In a rope hoist, a sprung lever presses the rope into its sheave. The spring's rod needs a fixed point between the hoist's plate and its cover, which are 48 mm apart.

- An M8 screw enters from each side: through the plate, and through the cover. The cover carries nothing and comes off with the spring set, so the plate's screw must hold the anchor alone.
- The M8 rod meets the anchor at right angles, midway between plate and cover. It carries 520 N.
- A sleeve round the rod, 12 mm outside diameter, stands on the anchor and needs a flat seat.
- In its working position the lever's edge is 21.8 mm from the anchor's axis. It must be free to come 7.5 mm nearer as the rope wears, and be stopped before 14 mm.
- Some rain gets in. 20 are needed each year.

One post can hold the rod, seat the sleeve and stop the lever. It is turned from 304 bar to 20 mm diameter and 48 mm length, then drilled across and spot-faced.

The diameter sets the stop: 21.8 - 10 leaves the lever 11.8 mm, between the 7.5 and 14 mm asked.

The rod's M8 thread crosses at mid-length, and here the end holes could spoil it. They are therefore blind, drilled 16.5 mm deep with 14 mm of thread. With the drill's point they end about 1.5 mm short of the cross hole, so the rod's thread stays whole.

A spot face 2 mm deep leaves a flat 12 mm across, just the sleeve's width. The post stands out from the plate alone, so the rod's 520 N bends it most at its foot: 520 × 24 = 12.5 N m, about 16 MPa round the M8 hole. To keep the foot from gaping, the plate's screw must clamp it with 4.4 kN; drawn up to 20 N m, it gives about 12 kN.

The part in CadQuery (millimetres):

```python
"""Spring anchor. A post, tapped across for the spring's rod and spot-faced for its sleeve. Its end holes are blind, so that the rod's thread is whole."""

import math
import cadquery as cq

TAP_DRILL = {4: 3.3, 5: 4.2, 6: 5, 8: 6.8, 10: 8.5}
LEAD_IN = 1
DRILL_POINT = 118
HOIST_GAP = 48
ANCHOR_THREAD = 14
ANCHOR_DRILLED = 16.5
ANCHOR_D = 20
SPOT_FACE_D = 14
SPOT_FACE_DEPTH = 2


def drilled(d, depth):
    """The room that a twist drill leaves, from z = 0 downward."""
    point = d / 2 / math.tan(math.radians(DRILL_POINT / 2))
    return (
        cq.Workplane("XZ")
        .polyline([(0, 0), (d / 2, 0), (d / 2, -depth), (0, -depth - point)])
        .close()
        .revolve(360, (0, 0), (0, 1))
    )


end_hole = drilled(TAP_DRILL[8], ANCHOR_DRILLED).union(
    cq.Workplane("XY").circle(8 / 2).extrude(-ANCHOR_THREAD)
)
rod_hole = (
    cq.Workplane("XZ", origin=(0, 0, HOIST_GAP / 2))
    .circle(8 / 2)
    .extrude(ANCHOR_D, both=True)
)
spot_face = (
    cq.Workplane("XZ", origin=(0, SPOT_FACE_DEPTH - ANCHOR_D / 2, HOIST_GAP / 2))
    .circle(SPOT_FACE_D / 2)
    .extrude(ANCHOR_D)
)

anchor = (
    cq.Workplane("XY")
    .circle(ANCHOR_D / 2)
    .extrude(HOIST_GAP)
    .edges("%CIRCLE")
    .chamfer(LEAD_IN / 2)
    .cut(end_hole.translate((0, 0, HOIST_GAP)))
    .cut(end_hole.rotate((0, 0, 0), (1, 0, 0), 180))
    .cut(rod_hole)
    .cut(spot_face)
)

result = anchor
```
